A motor's rear housing reaches 105 °C; the encoder bolted behind it should stay under 85 °C. Design the piece between them. It may pass at most 0.5 W/K, screws included, and must centre the encoder, whose metal may touch the housing nowhere.

The housing has a flat face 95 mm across with a 40 mm bore. The encoder has a flat face of the same size and a pilot of 29.9 mm, 5.5 mm long, pointing to the housing. A 16 mm coupling turns in the middle.

On an 86 mm circle, seen from the encoder and counted anticlockwise from the right-hand horizontal, pass stainless M3 screws at 45°, 135°, 225° and 315° and at 60°, 180° and 300°, a 3 mm dowel at 270°, and the tips of M2.5 screws at 35°, 145°, 215° and 325°. Both joints must be tight to IP65. The coupling absorbs 0.2 mm of offset. Yearly need: 3,000.

Aluminium here would conduct hundreds of times better than plastic, so the barrier is moulded in PPS with 40% glass, which stays stiff under the screws at 105 °C.

The rim is 3.5 mm thick and 95 mm across. Inside 64 mm the web is only 2 mm thick and leaves an air gap to the encoder. The rim's 3,870 mm² at about 0.3 W/m K pass 0.33 W/K, and hollows between the screw seats lower that a little. The screws, stainless because plain steel conducts about three times as well, bring the total to an estimated 0.35 W/K, to be tested.

A spigot of 39.9 mm enters the housing, and the 30 mm bore takes the pilot, each with 0.1 mm of play. The spigot is bored out to 35 mm, clear of the pilot.

Each face has a groove for an O-ring of 1.5 mm cord, inside the screw circle. Their bores are 74 and 68 mm, so the grooves are not back to back and 2.35 mm of plastic remains. All twelve holes are 3.4 mm.

The model, in CadQuery:

```python
"""Heat barrier. Centres the encoder on the housing, so that the two nowhere touch; an O-ring lies in each face.
With its stainless screws it should pass about 0.35 W/K, to keep the encoder under 85 C on a housing of 105 C; this is to be tested.
The housing's flat face is at z = 0; z points to the encoder, and y is up."""

from math import atan2, cos, degrees, radians, sin
import cadquery as cq

LEAD_IN = 0.5
TAIL_BORE = 40
GLAND_DEPTH = 1.15
GLAND_W = 2
BARRIER_T = 3.5
RING_D = 95
BARRIER_RINGS = (74, 68)
WEB_D, WEB_T, BARRIER_SPIGOT_L, BARRIER_SPIGOT_BORE, BARRIER_PLAY = 64, 2, 2.5, 35, 0.1
RELIEF_RING = (91, 81)  # hollows between the barrier's screw seats
RING_PILOT_D = 30
RING_DOWEL = (0, -43)
CUP_PCD, CUP_ANGLES = 86, (35, 145, 215, 325)


def polar(r, angle):
    """The point at radius r and that angle."""
    a = radians(angle)
    return (r * cos(a), r * sin(a))


def bolt_circle(d, count, start=0):
    return [polar(d / 2, start + 360 * k / count) for k in range(count)]


RING_HOLES = bolt_circle(CUP_PCD, 4, 45)
ENCODER_HOLES = bolt_circle(CUP_PCD, 3, 60)  # M3 screws at 60, 180 and 300 degrees
CUP_HOLES = [polar(CUP_PCD / 2, a) for a in CUP_ANGLES]


def turned(points):
    """The (diameter, z) outline of a turned shape, revolved about z."""
    outline = [(d / 2, z) for d, z in points]
    return cq.Workplane("XZ").polyline(outline).close().revolve(360, (0, 0, 0), (0, 1, 0))


def annulus(outer, inner, z=0):
    return cq.Workplane("XY", origin=(0, 0, z)).circle(outer / 2).circle(inner / 2).extrude(GLAND_DEPTH)


BARRIER_HOLES = [*RING_HOLES, *CUP_HOLES, *ENCODER_HOLES, RING_DOWEL]
BARRIER_SPIGOT = [(BARRIER_SPIGOT_BORE, 0), (BARRIER_SPIGOT_BORE + 0.2, -BARRIER_SPIGOT_L), (TAIL_BORE - 1, -BARRIER_SPIGOT_L),
                  (TAIL_BORE - BARRIER_PLAY, LEAD_IN - BARRIER_SPIGOT_L), (TAIL_BORE - BARRIER_PLAY, 0)]

barrier = turned([(RING_PILOT_D, 0), *BARRIER_SPIGOT, (RING_D, 0), (RING_D - 0.2, BARRIER_T), (WEB_D, BARRIER_T),
                  (WEB_D - 1, WEB_T), (RING_PILOT_D, WEB_T)])
for bore, z in zip(BARRIER_RINGS, (0, BARRIER_T - GLAND_DEPTH)):
    barrier = barrier.cut(annulus(bore + 2 * GLAND_W, bore, z))

hollows = annulus(*RELIEF_RING, BARRIER_T - GLAND_DEPTH)
seat = cq.Workplane("XY").box(20, 8.5, 2 * BARRIER_T).translate((CUP_PCD / 2, 0, BARRIER_T))
for hole in BARRIER_HOLES:
    hollows = hollows.cut(seat.rotate((0, 0, 0), (0, 0, 1), degrees(atan2(hole[1], hole[0]))))
barrier = barrier.cut(hollows.edges("|Z").fillet(0.8))

holes = cq.Workplane("XY").pushPoints(BARRIER_HOLES).circle(3.4 / 2).extrude(BARRIER_T, taper=1)
result = barrier.cut(holes)
```
